A glider banks by rolling its battery inside the hull. We need the end support, one at each end of the pack.

Datum: the roll axis, angles from port toward the top. Each end turns on a bearing 125 mm outside and 13 wide, which starts 4 mm in from the face toward the pack. Six modules, 70 mm across and 3.2 kg each, lie on a 92 mm radius, spaced 47° and centred on straight down. They enter 3 mm and press on foam, 52 mm across, squeezed to 3.5. Four 12 mm tie rods with M6 threads sit on a 119 mm radius at 60, 120, 223 and 317°.

The aft end carries a gear, 124.1 mm inside, with six M4 screws on a 69 mm radius, every 60° from 0°, and an encoder ring with a 150.1 mm bore. The fore end carries a fuse box, M4 at ±47, 86 up, and an M16 cable gland 116 up. A guard, 264 mm inside, surrounds the aft one. The 6.5 mm main lead passes through the aft end at 108°, 100 mm out, in a grommet for a 24 mm hole. A P-clip holds it at the top of the outer face, by an M4 screw 101.25 mm up, and from there it rolls across that face.

Roll torque peaks at 20 N m. Twenty a year.

One piece serves both ends: each has the holes for the gear and for the fuse box, so there is one jig and one drawing. It is turned from thick 6061 tube, since its middle is open anyway, then pocketed on the mill and anodised.

The disc is 260 mm across, 2 mm clear of the guard all round, with a 10 mm web. A hub 150 mm across stands up behind it. It holds the bearing, centres the encoder ring, and ends in a 124 mm pilot for the gear. A lip behind the bearing stops it moving outward.

Each module sits in a 70.5 mm pocket, 4 mm deep, with a smaller step 2.5 mm deeper for its foam. These pockets cut into the bearing's bore, which is why the bearing starts 4 mm in. A 14 mm hole behind each module lets its lead out. The tie rods' screws are countersunk, so a cable can roll over them. A 24 mm hole passes the main lead, and an M4 thread above the hub takes its clip. The mouths of the 14 mm holes and of the threads have 0.5 mm chamfers, cut before the piece is anodised: left sharp, they would chafe the modules' leads where these pass and the main lead where it rolls.

The model, in CadQuery:

```python
"""Cradle plate, drawn as the fore end: x = 0 is the face toward the battery, +y is port and +z is up from the roll axis.

The aft end is the same piece turned half round the vertical, so its port and starboard change places.
"""

import math
import cadquery as cq

PITCH = {3: 0.5, 4: 0.7, 5: 0.8, 6: 1.0, 8: 1.25, 10: 1.5}
CLEARANCE = {3: 3.4, 4: 4.5, 5: 5.5, 6: 6.6, 8: 9.0, 10: 11.0}
SUNK_HEAD = {4: (8.96, 2.5), 5: (11.2, 3), 6: (13.44, 4)}  # ISO 10642: diameter, key
SUNK = 0.15  # countersunk heads lie this far under the face
PORT_THREAD = (16, 1.5)  # the cable gland, M16 x 1.5
EDGE = 0.5  # lead-in chamfer
ROLL_BEARING = (100, 125, 13)
MODULE_R = 35
MODULE_PITCH_R = 92
MODULE_POCKET = 4
POCKET_PLAY = 0.25
CUSHION_R = 26
CUSHION_SEAT = 2.5
LEAD_HOLE = 14
MODULE_ANGLES, ROD_ANGLES, ROD_R = [270 + 47 * (k - 2.5) for k in range(6)], (223, 317, 60, 120), 119
CRADLE_R, CRADLE_WEB, CRADLE_HUB_R, CRADLE_HUB, CRADLE_PILOT_R = 130, 10, 75, 24, 62
CRADLE_LEAD_Z, COMBINER_SCREWS = 116, [(-47, 86), (47, 86)]
WHEEL_SCREW_R = 69
CORD_D = 6.5
CLIP_T, CLIP_REACH = 1.2, 11.5  # the main lead's P-clip: thickness of its strap, and distance from the lead's centre to the screw
DUCT_POST_R = 100
DUCT_BUSH = (24, 108)
ENCODER_R = 85


def polar(r, angle):
    """(y, z) at an angle from port toward the top."""
    return r * math.cos(math.radians(angle)), r * math.sin(math.radians(angle))


def circle(r, count, first=0):
    return [polar(r, first + 360 * k / count) for k in range(count)]


MODULE_SPOTS, ROD_SPOTS, WHEEL_SCREWS = [polar(MODULE_PITCH_R, a) for a in MODULE_ANGLES], [polar(ROD_R, a) for a in ROD_ANGLES], circle(WHEEL_SCREW_R, 6)
CLIP_SCREW = (0, ENCODER_R + CORD_D / 2 + CLIP_T + 0.3 + CLIP_REACH)
BUSH_SPOT = polar(DUCT_POST_R, 180 - DUCT_BUSH[1])  # the aft plate faces aft

seat, lip, floor, pilot = ROLL_BEARING[1] / 2, CRADLE_PILOT_R - 3, MODULE_POCKET + ROLL_BEARING[2], CRADLE_HUB + 4
disc = (
    cq.Workplane("XY")
    .polyline([
        (EDGE, seat), (0, seat + EDGE),
        (0, CRADLE_R),
        (CRADLE_WEB - EDGE, CRADLE_R), (CRADLE_WEB, CRADLE_R - EDGE),
        (CRADLE_WEB, CRADLE_HUB_R),
        (CRADLE_HUB - EDGE, CRADLE_HUB_R), (CRADLE_HUB, CRADLE_HUB_R - EDGE),
        (CRADLE_HUB, CRADLE_PILOT_R),
        (pilot - EDGE, CRADLE_PILOT_R), (pilot, CRADLE_PILOT_R - EDGE),
        (pilot, lip),
        (floor, lip),
        (floor, seat),
    ])
    .close()
    .revolve(360, (0, 0, 0), (1, 0, 0))
)

for r, depth in ((MODULE_R, MODULE_POCKET), (CUSHION_R, MODULE_POCKET + CUSHION_SEAT)):
    disc = disc.cut(cq.Workplane("YZ").pushPoints(MODULE_SPOTS).circle(r + POCKET_PLAY).extrude(depth))

# no sharp edge meets a lead, at either end of the pack
disc = (
    disc.copyWorkplane(cq.Workplane("YZ", origin=(CRADLE_WEB, 0, 0)))
    .pushPoints(MODULE_SPOTS).hole(LEAD_HOLE)
    .pushPoints([(0, CRADLE_LEAD_Z)]).hole(PORT_THREAD[0])
    .pushPoints(COMBINER_SCREWS + [CLIP_SCREW]).hole(4)
    .edges("%CIRCLE").filter(lambda e: e.radius() < CUSHION_R)
    .chamfer(EDGE)
)

disc = (
    disc.copyWorkplane(cq.Workplane("YZ", origin=(CRADLE_WEB, 0, 0)))
    .pushPoints([BUSH_SPOT]).hole(DUCT_BUSH[0])
    .pushPoints(ROD_SPOTS).cskHole(CLEARANCE[6], SUNK_HEAD[6][0] + 2 * SUNK, 90)  # flush, since the battery lead rolls over them
)

# M4 x 10 in the hub, with the drill's point below the thread
core = (4 - PITCH[4]) / 2
thread_end = CRADLE_HUB - 10
drill_end = thread_end - 2.5 * PITCH[4]
wheel_screw_hole = (
    cq.Workplane("XY")
    .polyline([
        (CRADLE_HUB, 0),
        (CRADLE_HUB, 2 + EDGE), (CRADLE_HUB - EDGE, 2),
        (thread_end, 2),
        (thread_end, core),
        (drill_end, core),
        (drill_end - core / math.tan(math.radians(59)), 0),
    ])
    .close()
    .revolve(360, (0, 0, 0), (1, 0, 0))
)
for y, z in WHEEL_SCREWS:
    disc = disc.cut(wheel_screw_hole.translate((0, y, z)))

result = disc
```
